A hand-operated hook keeps a vacuum chamber's door shut until the pump draws it in. Please design the pivot it swings on, fixed to the outside of the chamber's right wall, which is 8 mm 304L.

Taking the wall's outer face as zero, the door and its frame stand out 7 mm, and the hook has to swing past them. The hook is 4 mm thick with a 9 mm eye, and turns 120° by hand. An M5 × 10 screw with a washer 15 mm across and 1.2 mm thick keeps it on, and must not pinch it.

Pressing the hook home takes an estimated 70 N, 64 mm from the pivot. Its 12° jaw draws in a pin 49.5 mm away, and so pulls the pivot with at most 70 × 64 / (49.5 × tan 12°) = 430 N. It stands in dry room air. We build 30 machines a year with one each.

Two heights settle this part. The shoulder is 9 mm high, so the hook runs 2 mm clear of the door's edge. Above it a neck 4.5 mm long carries the 4 mm hook. The washer tightens on the neck's end, and the hook keeps 0.5 mm of play.

The neck is 8.9 mm across in the 9 mm eye. The shoulder is 18 mm across, which gives the hook a broad face to slide on and the weld a long seam.

I chose 304L because the boss is welded to a wall of the same steel. It is turned, tapped M5 right through and parted off in one chucking.

The neck's root is the weakest section. With the hook against the washer, the pull acts 2.5 mm above it: 430 × 2.5 = 1,075 N mm on a section modulus of 62 mm³, thread deducted, or 17 N/mm². That is far below the steel's yield.

The part in OpenSCAD (millimetres):

```openscad
// Hook boss. Welded to the right wall; the hook turns on its neck.

$fn = 96;

HOOK_T = 4;
HOOK_BOSS_H = 9;
HOOK_EYE = 9;
HOOK_BOSS_D = 18;
HOOK_PLAY = 0.5;

eps = 0.01;
neck = HOOK_BOSS_H + HOOK_T + HOOK_PLAY;

difference() {
    union() {
        cylinder(d = HOOK_BOSS_D, h = HOOK_BOSS_H);
        cylinder(d = HOOK_EYE - 0.1, h = neck);
    }
    translate([0, 0, -eps])
        cylinder(d = 5, h = neck + 2 * eps);
}
```
